A model helicopter's mast runs in two ball bearings between two upright side plates. One block holds each bearing; the upper is fitted upside down. Datum: the mast axis, at the bearing's closed end, with z toward its open end.

- Bearing: 12 x 24 x 6, from z = 0 to 6. A collar on the mast, 20 mm across, turns 1 mm beyond the open end.
- Side plates: inner faces at y = ±16, with holes for M3 screws at x = ±13, z = 1. The screws reach up to 7 mm inside those faces.
- The rotor's lift, up to 200 N, pushes the upper bearing toward its closed end.
- The 12 mm mast passes right through.
- The plates are laminate, so the block must also keep them square and apart.

Four blocks are needed a year.

Lift has to pass from the bearing's outer ring into the side plates. I mill a block of 34 x 32 x 10 from 6061 bar, so its 32 mm width is also the spacer between the plates. The seat is bored 6 mm deep to 23.99, a light press, and a 20 mm bore behind it leaves a shoulder 4 mm thick. The shoulder touches only the outer ring; 200 N on its 138 mm² is 1.4 MPa.

Two M3 holes are tapped into each side, so four screws share the lift at 50 N each. They are 9.5 mm deep, longer than the screws reach, and stop 1.2 mm short of the bearing seat. At ±13 mm they are as far apart as the block's length allows with sound edges, which helps to hold the plates square.

The same block serves both bearings.

The model, in CadQuery:

```python
"""Bearing block. Here z = 0 is the block's face behind the shoulder; the brief's datum, the bearing's closed end, lies at z = 4."""

import cadquery as cq

SEAT = 0.01
UPPER_Y = 16
BLOCK_H = 10
BLOCK_SCREW_X = 13
SIDES = (-1, 1)


side_taps = (
    cq.Workplane("XZ", origin=(0, UPPER_Y, BLOCK_H / 2))
    .pushPoints([(s * BLOCK_SCREW_X, 0) for s in SIDES])
    .circle(3 / 2)
    .extrude(9.5)
)

piece = (
    cq.Workplane("XY")
    .box(34, 2 * UPPER_Y, BLOCK_H, centered=(True, True, False))
    .edges("|Z")
    .fillet(1)
    .faces(">Z")
    .workplane(origin=(0, 0, BLOCK_H))
    .cboreHole(20, 24 - SEAT, 6)
    .cut(side_taps)
    .cut(side_taps.mirror("XZ"))
)

result = piece
```
